The hollow spindle of a welding positioner turns the chuck and lets 60.3 mm pipe pass through; the chuck's own bore is 65 mm. Measure down from the faceplate's underside.

- Faceplate: 80 mm recess, 8 mm deep, and six M8 screws on a 100 mm circle.
- Bearings 6016 (80 mm bore, 22 mm wide): upper faces at 24 and 94.
- Spacers: 48 mm long, under each bearing.
- Sprocket: 80 mm bore, from 164 to 192, with an 8 x 7 x 20 key centred at 176.
- Lock nut: M80 x 2, 18 mm high, under the sprocket.

The housing's bore round the flange is 125.4 mm, and a circlip's top lies at 20. The spindle takes 85 N m at peak, 160 N m of bending at the upper bearing and 1.4 kN downwards. It turns at 5.2 rpm at most. 300 a year.

Bore and bearings fix the wall: 65 mm inside and 80 mm outside. Bending is no problem, as 160 N m over about 27,500 mm³ at the relieved shoulder is 6 MPa. The thin spot is under the 4 mm key seat, where 3.5 mm of steel is left. The key presses on its seat with 85 / 0.04 = 2.1 kN, or 44 MPa over 4 x 12 mm, which suits C45.

It is turned from tube. Both bearing seats are ground to k5 in one holding; the shank below them is 0.06 mm under size, so the bearings and spacers pass it easily. The upper bearing must still be pressed over the lower seat, 28 mm long, to reach its own. A 92 mm shoulder rests on the upper bearing's inner ring.

The 120 mm flange is 16 mm thick, ends 4 mm above the circlip and is tapped through for the six M8. A 7 mm spigot centres the faceplate without touching the recess's floor.

CAD program (build123d, mm):

```python
"""Spindle. z = 0 is the faceplate's underside and z points up.

PLATE_Z, BEARING_TOP, SPINDLE_END and the key's 144 are heights over the positioner's bench, which lies 320 below that face.
"""

import math
from build123d import *

LEAD_IN = 0.5
BEARING_BORE = 80
BEARING_W = 22
BEARING_TOP = 296
BEARING_SPAN = 70
BEARING_SEAT = BEARING_TOP - BEARING_W - BEARING_SPAN
SEAT_GRIP, SEAT_OVERHANG, SEAT_RELIEF, UNDERCUT = 0.01, 3, 0.4, 3  # ground seats, k5 on the spindle and H7 in the housing, relieved between and beyond
SHOULDER_D = 92
PASSAGE = 65
PLATE_Z = 320
SPINDLE_END, SPINDLE_FLANGE, SPINDLE_FLANGE_T, SPINDLE_SPIGOT, SPINDLE_SPIGOT_H = 108, 120, 16, 80, 7
SPINDLE_THREAD_L = 18
SPINDLE_RELIEF = 4
FIT, SHANK_PLAY = 0.12, 0.06  # come off a spigot, and off the spindle below its seats
PLATE_SCREW, PLATE_SCREW_R, PLATE_SCREWS = 8, 50, 6
SPINDLE_KEY = (8, 7, 20, 4, 144)
DOWN = (Align.CENTER, Align.CENTER, Align.MAX)


def polar(r, angle):
    return r * math.cos(math.radians(angle)), r * math.sin(math.radians(angle))


def outline(corners, plane=Plane.XY):
    """A sketch through corners (x, y) or (x, y, radius)."""
    with BuildSketch(plane) as sketch:
        Polygon(*[c[:2] for c in corners], align=None)
        for c in corners:
            if len(c) == 3:
                fillet(sketch.vertices().sort_by_distance((c[0], c[1], 0))[0], c[2])
    return sketch.sketch


def turn(section, mode=Mode.ADD):
    """Revolves a half section (radius, z) about z."""
    revolve(outline(section, Plane.XZ), Axis.Z, mode=mode)


def drilled(d, depth, lead_in=0):
    """Holes that go down from the current locations."""
    Cylinder(d / 2, depth, align=DOWN, mode=Mode.SUBTRACT)
    if lead_in:
        Cone(d / 2, d / 2 + lead_in, lead_in, align=DOWN, mode=Mode.SUBTRACT)


def keyseat(key, shaft_d, z0):
    """The seat of a parallel key on +x of a shaft whose origin lies at height z0."""
    width, _, length, depth, z = key
    with BuildSketch(Plane.YZ.offset(shaft_d / 2 - depth)) as sketch:
        with Locations((0, z - z0)):
            SlotOverall(length, width, rotation=90)
    extrude(sketch.sketch, depth + 1, mode=Mode.SUBTRACT)


BETWEEN_SEATS = (BEARING_SEAT + BEARING_W + SEAT_OVERHANG, BEARING_TOP - BEARING_W - SEAT_OVERHANG)


def band(r0, r1, z0, z1):
    return [(r0, z0), (r1, z0), (r1, z1), (r0, z1)]


THREAD_TOP = SPINDLE_END + SPINDLE_THREAD_L
SHANK_D, SEAT_D = BEARING_BORE - SHANK_PLAY, BEARING_BORE + SEAT_GRIP
SPINDLE_SHANK = [(d / 2, z - PLATE_Z) for d, z in (
    (BEARING_BORE - 3, SPINDLE_END), (BEARING_BORE, SPINDLE_END + 1.5), (BEARING_BORE, THREAD_TOP), (SHANK_D, THREAD_TOP), (SHANK_D, BEARING_SEAT - SEAT_OVERHANG),
    (SEAT_D, BEARING_SEAT - SEAT_OVERHANG), (SEAT_D, BEARING_TOP), (SHOULDER_D, BEARING_TOP),
    (SHOULDER_D, PLATE_Z - SPINDLE_FLANGE_T), (SPINDLE_FLANGE - 1, PLATE_Z - SPINDLE_FLANGE_T), (SPINDLE_FLANGE, PLATE_Z - SPINDLE_FLANGE_T + LEAD_IN))]
SPINDLE_GROOVES = [(d, z0 - PLATE_Z, z1 - PLATE_Z) for d, z0, z1 in (
    (BEARING_BORE - 3, THREAD_TOP, THREAD_TOP + SPINDLE_RELIEF), (BEARING_BORE - SEAT_RELIEF, *BETWEEN_SEATS), (BEARING_BORE - SEAT_RELIEF, BEARING_TOP - UNDERCUT, BEARING_TOP))]
SPIGOT_R = (SPINDLE_SPIGOT - FIT) / 2
SPINDLE_NOSE = [(SPIGOT_R - 1, SPINDLE_SPIGOT_H), (SPIGOT_R, SPINDLE_SPIGOT_H - 1), (SPIGOT_R, 0), (SPINDLE_FLANGE / 2 - LEAD_IN, 0), (SPINDLE_FLANGE / 2, -LEAD_IN)]
PLATE_HOLES = [polar(PLATE_SCREW_R, 30 + k * 360 / PLATE_SCREWS) for k in range(PLATE_SCREWS)]

with BuildPart() as spindle:
    turn([(PASSAGE / 2, SPINDLE_END - PLATE_Z), *SPINDLE_SHANK, *SPINDLE_NOSE[::-1], (PASSAGE / 2, SPINDLE_SPIGOT_H)])
    for d, z0, z1 in SPINDLE_GROOVES:
        turn(band(d / 2, SHOULDER_D, z0, z1), Mode.SUBTRACT)
    keyseat(SPINDLE_KEY, BEARING_BORE, PLATE_Z)
    with Locations(*PLATE_HOLES):
        drilled(PLATE_SCREW, SPINDLE_FLANGE_T)

result = spindle.part
```
